A robot's forearm has a service opening on top and another below, each shut by a flat plate. Design the seal under the plate.

From the opening's centre: the plate is 150 long and 88 wide with 6 mm corners. The forearm's milled face has a window 120 x 60. Six M4 screws hold the plate, at -68, 0 and +68 along it and 38 to each side. The plate also has two M4 threads right through it, 30 ahead of and behind the centre, for a cable clamp that users may or may not fit. Empty, they are leaks.

Once screwed down, plate and face are 1 mm apart. Nothing passes through the opening in service. Expect dust, splashes (IP54) and a trace of oil, at 5 to 40 °C. Two per robot, 600 a year.

There are two leak paths: the joint round the window, and the plate's two open threads. Since nothing passes through the opening, I leave the seal whole instead of cutting a window in it. One sheet then closes both paths, and no plugs are needed for unused threads.

It is nitrile, for the oil, 1.2 mm thick and squeezed to 1. Laser cutting gives the outline, 150 x 88 with 6 mm corners like the plate, and six 4.5 mm holes. Round the window the clamped land is 15 wide at the ends and 14 along the sides.

The middle carries only its own weight. It rests on the lower plate and sags a little away from the upper one. That does no harm, since the clamped land does the sealing.

CAD program (build123d, mm):

```python
"""Access gasket. Whole, so that it closes the plate's spare threads too"""

import math
from typing import NamedTuple
from build123d import *

SPOT_FACE = 2
GASKET_SHEET = 1.2
GASKET = 1
PITCH = {3: 0.5, 4: 0.7, 5: 0.8, 6: 1, 8: 1.25, 10: 1.5, 12: 1.75, 16: 2, 20: 1.5, 32: 1.5}
TAP_DRILL = {3: 2.5, 4: 3.3, 5: 4.2, 6: 5, 8: 6.8, 10: 8.5, 12: 10.2, 16: 14, 20: 18.5, 32: 30.5}
CLEARANCE = {3: 3.4, 4: 4.5, 5: 5.5, 6: 6.6, 8: 9, 10: 11, 12: 13.5, 16: 18}
COUNTERBORE = {3: 6.5, 4: 8, 5: 10, 6: 11, 8: 15, 10: 18, 16: 34}
DRILL_POINT = math.tan(math.radians(31)) / 2  # of a 118 degree drill, in diameters
ACCESS_X, ACCESS_L, ACCESS_W, ACCESS_Z, ACCESS_T = -242, 150, 88, 72, 4
WAYS = {"+X": (1, 0, 0), "-X": (-1, 0, 0), "+Y": (0, 1, 0), "-Y": (0, -1, 0), "+Z": (0, 0, 1), "-Z": (0, 0, -1)}


def face(way, x=0, y=0, z=0):
    """The plane through a point that looks along an axis."""
    return Plane((x, y, z), x_dir=(0, 1, 0) if way[1] == "X" else (1, 0, 0), z_dir=WAYS[way])


def grid(w, h, across=2, along=2):
    steps = lambda size, n: [size * (k / (n - 1) - 0.5) for k in range(n)] if n > 1 else [0]
    return [(u, v) for u in steps(w, across) for v in steps(h, along)]


def outline(points):
    """A face from corners (u, v) or (u, v, radius)."""
    shape = Face(Wire.make_polygon([(p[0], p[1], 0) for p in points]))
    for u, v, radius in (p for p in points if len(p) > 2 and p[2]):
        shape = shape.fillet_2d(radius, [min(shape.vertices(), key=lambda c: math.hypot(c.X - u, c.Y - v))])
    return shape if shape.normal_at().Z > 0 else -shape


def oblong(w, h, r=0, u=0, v=0):
    return outline([(u + a * w / 2, v + b * h / 2, r) for a, b in ((-1, -1), (1, -1), (1, 1), (-1, 1))])


def disc(d, u=0, v=0):
    return Face(Wire.make_circle(d / 2, Plane((u, v, 0))))


def turned(profile, plane=Plane.XY):
    """A profile of (radius, height) revolved about the plane's normal."""
    return plane.location * Solid.revolve(Plane.XZ * outline(profile), 360, Axis.Z)


class Holes(NamedTuple):
    """Holes at spots of a plane. kind: drill, flat (flat-bottomed), ream or tap. They are open to `above` over the plane."""
    plane: Plane
    spots: list
    d: float
    depth: float
    kind: str = "drill"
    through: bool = False
    above: float = 0

    @property
    def drill(self):
        """Size and full depth of the drill that goes first."""
        if self.kind == "tap":
            return TAP_DRILL[self.d], self.depth + (0.5 if self.through else 2 * PITCH[self.d])
        if self.kind == "ream":
            return (round(self.d) - 0.25, self.depth + 0.5) if self.d > 13 else (round(self.d - 0.2, 1), self.depth + (0.5 if self.through else 1))
        return self.d, self.depth + 0.5 * self.through

    def solids(self):
        first, deep = self.drill
        bottom = [(self.d / 2, -deep), (0, -deep)]
        if not self.through and self.kind != "flat":
            bottom = [(self.d / 2, -self.depth), (first / 2, -self.depth)] * (first < self.d) + [(first / 2, -deep), (0, -deep - first * DRILL_POINT)]
        hole = turned([(0, self.above), (self.d / 2, self.above), *bottom])
        return [self.plane.location * Pos(*spot) * hole for spot in self.spots]


class Screws(NamedTuple):
    """A set of screws: the plane under their heads, and the grip from there to where the thread starts."""
    plane: Plane
    spots: list
    m: int
    length: float
    grip: float
    standard: str = "ISO4762"

    def clear(self, above=0, depth=None):
        return Holes(self.plane, self.spots, CLEARANCE[self.m], depth or self.grip, through=True, above=above)

    def sunk(self, depth):
        return Holes(self.plane.offset(depth), self.spots, COUNTERBORE[self.m], depth, "flat")

    def seat(self, washer):
        """A spot face for washers under the heads."""
        return Holes(self.plane.offset(SPOT_FACE - washer[2]), self.spots, washer[1] + 1, SPOT_FACE, "flat")

    def tapped(self, through=0):
        """Blind, or through a wall of that thickness."""
        return Holes(self.plane.offset(-self.grip), self.spots, self.m, through or math.ceil(self.length - self.grip + 1.5 * PITCH[self.m]), "tap", bool(through))

    def flat(self, plane=None):
        """The same set about the origin, for a piece that is built there."""
        return self._replace(plane=plane or Plane.XY.offset(self.grip))

    def places(self, link):
        return [link * self.plane.location * Pos(*spot) for spot in self.spots]


ACCESS_SCREWS = Screws(face("+Z", ACCESS_X, 0, ACCESS_Z + GASKET + ACCESS_T), grid(ACCESS_L - 14, ACCESS_W - 12, 3, 2), 4, 10, ACCESS_T + GASKET, "ISO7380")


def holed(shape, screws):
    """An outline with the clearance holes of a set of screws."""
    return shape.make_holes([disc(CLEARANCE[screws.m], *spot).outer_wire() for spot in screws.spots])


shape = holed(oblong(ACCESS_L, ACCESS_W, 6), ACCESS_SCREWS)

with BuildPart() as part:
    extrude(shape, GASKET_SHEET, dir=(0, 0, 1))

result = part.part
```
